The strip lane of a placement machine rests on four identical supports, and its flatness depends on them. Design one support.

- Below: a milled steel pad, 30 mm wide and 410 mm long across the lane, with M8 threads 191 mm either side of its middle.
- Above: a 12 mm aluminium plate, 344 mm wide, its underside 139 mm above the pad. Its holes for M6 screws are 155 mm either side of the middle.
- The lane arrives complete with its supports, so the M8 screws must be reachable from above with the plate in place.
- Cables and hoses run lengthwise under the lane, within 100 mm of the middle and 31 to 86 mm above the pad.
- Worst load on one support: 600 N down, with 180 N along the lane shared by all four.
- Dry factory air. Quantity: 400 a year.

What matters here is equal height. I mill the support from 6061-T6 plate, 20 mm thick, and cut sole and top in the same setting so that they come out parallel and 139 mm apart.

The body is 340 mm wide, just inside the lane plate. Its feet reach out to 410 mm. The M8 heads at ±191 mm then stand clear of the plate's edge, and a key goes straight down to them.

A window of 270 × 89 mm passes the cables. It leaves two legs of 35 × 20 mm, and 600 N on both is only 0.4 MPa. The M6 threads at ±155 mm lie above the legs, so the lane's weight goes straight down.

The holes are drilled in a jig. The piece stays bare, as dry air does 6061 no harm.

The part in CadQuery (millimetres):

```python
"""Trestle. X runs along the lane and Y across it; the top of the steel pad lies at z = 664."""

import math
import cadquery as cq

PITCH = {2: 0.4, 2.5: 0.45, 3: 0.5, 4: 0.7, 5: 0.8, 6: 1, 8: 1.25, 10: 1.5, 20: 1.5, 24: 3}  # M20 is a fine thread
TAP_DRILL = {2: 1.6, 2.5: 2.05, 3: 2.5, 4: 3.3, 5: 4.2, 6: 5, 8: 6.8, 10: 8.5, 20: 18.5, 24: 21}
CLEARANCE = {2: 2.4, 2.5: 2.9, 3: 3.4, 4: 4.5, 5: 5.5, 6: 6.6, 8: 9, 10: 11}

DECK_Z = (614, 644)
DECK_PAD_Z = (DECK_Z[1], DECK_Z[1] + 20)
LANE_Y = (-344 / 2, 344 / 2)
LANE_Z = (803, 815)
TRESTLE_T = 20
TRESTLE_FOOT = 205

# M8 x 30 through the feet
bolt_d, bolt_grip = 8, 20
bolt_y = TRESTLE_FOOT - 14

# M6 x 25 into the top
screw_d, screw_length, screw_grip = 6, 25, 12
screw_y = 310 / 2
thread_depth = math.ceil(screw_length - screw_grip + 1.5 * PITCH[screw_d])
drill_depth = thread_depth + math.ceil(2 * PITCH[screw_d])

low, high, side = DECK_PAD_Z[1], LANE_Z[0], LANE_Y[1] - 2
toe = low + bolt_grip

window = (
    cq.Workplane("XY", origin=(0, 0, (low + high) / 2))
    .box(TRESTLE_T, 270, high - low - 50)
    .edges("|X")
    .fillet(20)
)

result = (
    cq.Workplane("YZ")
    .polyline([
        (TRESTLE_FOOT, low), (TRESTLE_FOOT, toe), (side, toe), (side, high),
        (-side, high), (-side, toe), (-TRESTLE_FOOT, toe), (-TRESTLE_FOOT, low),
    ])
    .close()
    .extrude(TRESTLE_T / 2, both=True)
    .edges("|X")
    .filter(lambda e: abs(e.Center().z - toe) < 0.01 and abs(abs(e.Center().y) - side) < 0.01)
    .fillet(10)
    .cut(window)
    # Clearance holes
    .copyWorkplane(cq.Workplane("XY", origin=(0, 0, toe)))
    .pushPoints([(0, -bolt_y), (0, bolt_y)])
    .hole(CLEARANCE[bolt_d], bolt_grip)
    # Threads at their major diameter, with the tap drill's run-on
    .copyWorkplane(cq.Workplane("XY", origin=(0, 0, high)))
    .pushPoints([(0, -screw_y), (0, screw_y)])
    .hole(screw_d, thread_depth)
    .copyWorkplane(cq.Workplane("XY", origin=(0, 0, high)))
    .pushPoints([(0, -screw_y), (0, screw_y)])
    .hole(TAP_DRILL[screw_d], drill_depth)
)
```
